The tail of a small drone needs a mount for three light radio parts.

Origin: midway between the two rear posts, on the guard plates they stand on; x rearward, z up.
- Posts: 5 mm diameter at (0, ±16). The mount slips over them before the guards go on.
- Another mount's sleeves sit on the same posts from z = 8.4 upward; fill the height between.
- Satellite receiver: 18 x 18 x 6 mm, but only 15 x 15 in its lowest 2 mm, 5 g, taped on, with open sky above but for a 10 mm antenna tube that leans back over the tail. The deck overhead ends at x = 5.
- Radio receiver: 11 x 18 x 3.5 mm, 1 g, taped on.
- Its antenna: a soft-sleeved rod, 60 mm long and 3 mm thick, lying crosswise, removable without tools.
- Propeller tips sweep 45 mm round (−18.5, ±63); the antenna's ends must stay outside.
- Leads arrive from the front.
- Dusty rooms, knocks of 9 g. Quantity: 300 a year.

Seven grams of radio parts need shelter more than strength, so this is a low hood with a 1 mm skin, sintered in PA12. It needs no tool, and plastic lets the satellite signal through.

Two sleeves, 7.8 mm outside and bored 5.3, slip over the posts. They are 8.4 mm high and fill the space up to the next mount, so the hood is held without screws of its own.

The hood is 26 mm wide and reaches x = 41.5. Both receivers are taped under its roof, the satellite one at x = 31, well behind the deck. The inside is 7.4 mm high, so even the 6 mm module stays above the guards' level. The underside is open for fitting, and a 16 mm gap in the front wall lets the leads in.

Two clips hold the antenna at x = 21.5, where its ends are about 6 mm outside the propeller circles. It snaps in from below through a 2.3 mm mouth; its soft sleeve gives, not the nylon. The satellite receiver's edge overhangs the antenna by 1 mm and clears it by 0.2 mm, so the tape must be thinner than that.

CAD program (OpenSCAD, mm):

```openscad
// GPS holder: a hood for the receiver, its antenna and the satellite module.
// In the drone's coordinates; the brief's origin lies at (67.5, 0, 8).

$fn = 96;

PLATE_T = 3;  // thickness of the guards
Z_GUARD = 5;
Z_GUARD_TOP = Z_GUARD + PLATE_T;
POST_D = 5;
TAIL_X = 67.5;  // rear standoffs
TAIL_Y = 16;
SLIP = 0.3;  // play of a print or moulding on what it fits
SLEEVE_D = 7.8;
WEB_X = [TAIL_X + 1.5, TAIL_X + 3.5];
SHELF_H = 8.4;
SHELF_END = 109;
SHELF_W = 26;
SHELF_SKIN = 1;
Z_SHELF = Z_GUARD_TOP + SHELF_H - SHELF_SKIN;  // the modules are taped on here
GPS_X = 98.5;
DIPOLE_X = 89;
DIPOLE_Z = 9.7;
DIPOLE_D = 3;
SIDES = [-1, 1];
inside = SHELF_W / 2 - SHELF_SKIN;
eps = 0.01;

// A rectangle between two x and two y.
module span(x, y) {
    translate([x[0], y[0]]) square([x[1] - x[0], y[1] - y[0]]);
}

module round_corners(r) {
    offset(r = r) offset(delta = -r) children();
}

module sleeves() {
    for (s = SIDES)
        translate([TAIL_X, s * TAIL_Y]) circle(d = SLEEVE_D);
    span(WEB_X, [-TAIL_Y, TAIL_Y]);
}

module hood() {
    difference() {
        translate([0, 0, Z_GUARD_TOP])
            linear_extrude(height = SHELF_H) {
                sleeves();
                round_corners(2)
                    span([WEB_X[0], SHELF_END], [-SHELF_W / 2, SHELF_W / 2]);
            }
        // open below, and toward the leads
        translate([0, 0, Z_SHELF - SHELF_H])
            linear_extrude(height = SHELF_H) {
                round_corners(1)
                    span([WEB_X[1] + 0.5, SHELF_END - SHELF_SKIN], [-inside, inside]);
                span([TAIL_X, GPS_X], [-8, 8]);
            }
    }
}

module clips() {
    h = Z_SHELF - DIPOLE_Z + 3;
    for (s = SIDES)
        translate([DIPOLE_X - 3, s * (SHELF_W / 2 - 1.25) - 1.25, Z_SHELF - h])
            cube([6, 2.5, h + eps]);
}

module antenna() {
    translate([DIPOLE_X, 0, DIPOLE_Z])
        rotate([90, 0, 0])
            linear_extrude(height = 2 * SHELF_W, center = true) {
                circle(r = DIPOLE_D / 2 + 0.05);
                polygon([[-1.15, 0], [-1.15, -1.5], [-1.8, -3.5],
                         [1.8, -3.5], [1.15, -1.5], [1.15, 0]]);
            }
}

difference() {
    union() {
        hood();
        clips();  // two clips
    }
    antenna();  // the antenna snaps in from below
    for (s = SIDES)
        translate([TAIL_X, s * TAIL_Y, Z_GUARD_TOP - eps])
            cylinder(d = POST_D + SLIP, h = SHELF_H + 2 * eps);
}
```
